Please design the planet gear for the slow stage of a small planetary gearhead. Four of them stand 90° apart, with their centres 5.4 mm from the main axis.

Each meshes with a 13-tooth sun (profile shift +0.3) and a 59-tooth ring (shift -0.3). Both are module 0.3, 20° pressure angle, hardened stainless steel. Each planet turns on a fixed, hardened pin of 2.96 mm, between two plates 5.2 mm apart, and should keep about 0.1 mm of play at each end.

At peak torque the pin carries 46 N, half from each mesh. The planet turns at 3,000 rpm on its pin, in grease, and the gearhead is steam sterilised at 134 °C. Yearly need: 12,000.

The centre distance settles the teeth: 5.4 = 0.3 × (13 + z) / 2 gives 23. A shift of -0.3 matches both mates. The tips then measure 7.32 mm, and as neighbouring centres are 7.64 mm apart, the planets pass each other by 0.3 mm.

Each mesh carries 23 N over a 5 mm face. At the pitch point that is about 650 MPa of contact stress, too much for bronze or soft stainless. I use 420, turned and hobbed soft, then hardened to 52 HRC.

The bore is 3 mm and runs directly on the pin with 0.04 mm of clearance. A needle bearing would eat into the 1.5 mm of steel between bore and tooth roots. Hardening moves the bore, so it is ground afterwards. Both ends are flat, with 0.15 mm chamfers at bore and tips, so the gear can be hobbed right through and fitted either way round.

The model, in CadQuery:

```python
"""Output planet."""

from math import acos, cos, degrees, pi, radians, sin, tan
import cadquery as cq

EDGE = 0.15  # chamfer at bore and tips
MODULE, PRESSURE_ANGLE = 0.3, 20
PLANET_TEETH = 23
SHIFT = 0.3  # plus on the suns, minus on planets and ring
BACKLASH = 0.03
PLANET_D = MODULE * (PLANET_TEETH + 2 - 2 * SHIFT)
PLANET_ROOT_D = MODULE * (PLANET_TEETH - 2.5 - 2 * SHIFT)
PLANET_W = 5
OUTPUT_BORE = 3


def polar(r, angle):
    return r * cos(radians(angle)), r * sin(radians(angle))


def flank(teeth, shift, root_d, tip_d, thinned):
    """One involute flank from root to tip: (radius, degrees from the middle of the tooth)."""
    pressure = radians(PRESSURE_ANGLE)
    base_r = MODULE * teeth / 2 * cos(pressure)
    at_base = (pi / 2 + 2 * shift * tan(pressure) - thinned / MODULE) / teeth + tan(pressure) - pressure
    start = max(base_r, root_d / 2)
    radii = [start + (tip_d / 2 - start) * k / 2 for k in range(3)]
    points = [(r, degrees(at_base - tan(acos(base_r / r)) + acos(base_r / r))) for r in radii]
    return [(root_d / 2, points[0][1])] * (start > root_d / 2) + points


PLANET_FLANK = flank(PLANET_TEETH, -SHIFT, PLANET_ROOT_D, PLANET_D, BACKLASH / 2)


def tooth_gap(teeth, side, width):
    """The gap that follows the tooth on +x, open beyond the tips."""
    pitch = 360 / teeth
    near = [polar(r, a) for r, a in side]
    far = [polar(r, pitch - a) for r, a in side]
    return (
        cq.Workplane("XY")
        .moveTo(*near[0])
        .lineTo(*near[1])
        .threePointArc(near[2], near[3])
        .lineTo(*polar(side[-1][0] + MODULE, pitch / 2))
        .lineTo(*far[3])
        .threePointArc(far[2], far[1])
        .lineTo(*far[0])
        .threePointArc(polar(side[0][0], pitch / 2), near[0])
        .close()
        .extrude(width)
    )


def cut_teeth(body, teeth, side, width):
    gap = tooth_gap(teeth, side, width)
    for k in range(teeth):
        body = body.cut(gap.rotate((0, 0, 0), (0, 0, 1), k * 360 / teeth))
    return body


blank = (
    cq.Workplane("XY")
    .circle(PLANET_D / 2)
    .circle(OUTPUT_BORE / 2)
    .extrude(PLANET_W)
    .edges("%CIRCLE")
    .chamfer(EDGE)
)

result = cut_teeth(blank, PLANET_TEETH, PLANET_FLANK, PLANET_W)
```
